A pane on a lifter is turned by hand and must then stay put. A spring bolt in the fixed head locks into this part, which turns with the pane.

Datum: the turning axis, heights from the face of the ring that carries the part.
- Ring: 112 mm outside, with four M6 threads at 48 mm radius, 90° apart.
- A hub of 55 mm stands up through the middle.
- The head's flange sweeps past 10 mm above the ring and must never touch.
- Bolt: 12 mm across, at 66 mm radius, reaching down to the level of the ring's face.
- Stops wanted every 45°.
- Load: a 300 kg pane 50 mm off centre, 147 N m.
- The part shows in a round opening of 176 mm and gets rained on.
- Yearly need: 200.

At 66 mm radius, 147 N m become 2.2 kN on the bolt. Eight millimetres of S355 spread that to 2.2 kN / (12 x 8 mm) = 23 MPa and still leave 2 mm below the sweeping flange.

The disc is 160 mm across, which keeps 7.5 mm of steel outside the bolt's holes and an 8 mm gap to the opening. Eight holes of 13 mm give the stops. The half millimetre round the bolt lets it drop in by hand even if the welded parts are slightly out of place, at the cost of about half a degree of play each way.

Screw heads may not stand proud, so the four holes are countersunk. Their cones centre the disc on the ring's threads; the 55.5 mm bore only clears the hub, by 0.25 mm all round.

Disc and bore are laser-cut; the bolt's holes and the countersinks are drilled in one jig, which keeps the spacing true. The disc is then zinc-plated against the rain.

The model, in OpenSCAD:

```openscad
// Index disc.

$fn = 192;
eps = 0.01;

CLEAR = 6.6;  // ISO 273 clearance hole, M6
DISC_D = 160;
DISC_T = 8;
DISC_BORE = 55.5;
DISC_SCREW_AT = 48;
DISC_SCREWS = 4;
DISC_SINK_D = 13.5;
INDEX_AT = 66;
INDEX_D = 13;  // the holes leave 0.5 all round the bolt, as welded parts may sit slightly out of place
INDEX_STOPS = 8;

module polar(radius, count) {
    for (i = [0 : count - 1])
        rotate([0, 0, i * 360 / count])
            translate([radius, 0, 0])
                children();
}

module hole(d) {
    translate([0, 0, -eps])
        cylinder(d = d, h = DISC_T + 2 * eps);
}

// 90 degree countersink, open at the top face
module countersunk_hole(d, sink_d) {
    sink = (sink_d - d) / 2;
    hole(d);
    translate([0, 0, DISC_T - sink])
        cylinder(r1 = d / 2, r2 = sink_d / 2 + eps, h = sink + eps);
}

module disc() {
    difference() {
        cylinder(d = DISC_D, h = DISC_T);
        hole(DISC_BORE);
        polar(INDEX_AT, INDEX_STOPS)
            hole(INDEX_D);
        polar(DISC_SCREW_AT, DISC_SCREWS)
            countersunk_hole(CLEAR, DISC_SINK_D);
    }
}

disc();
```
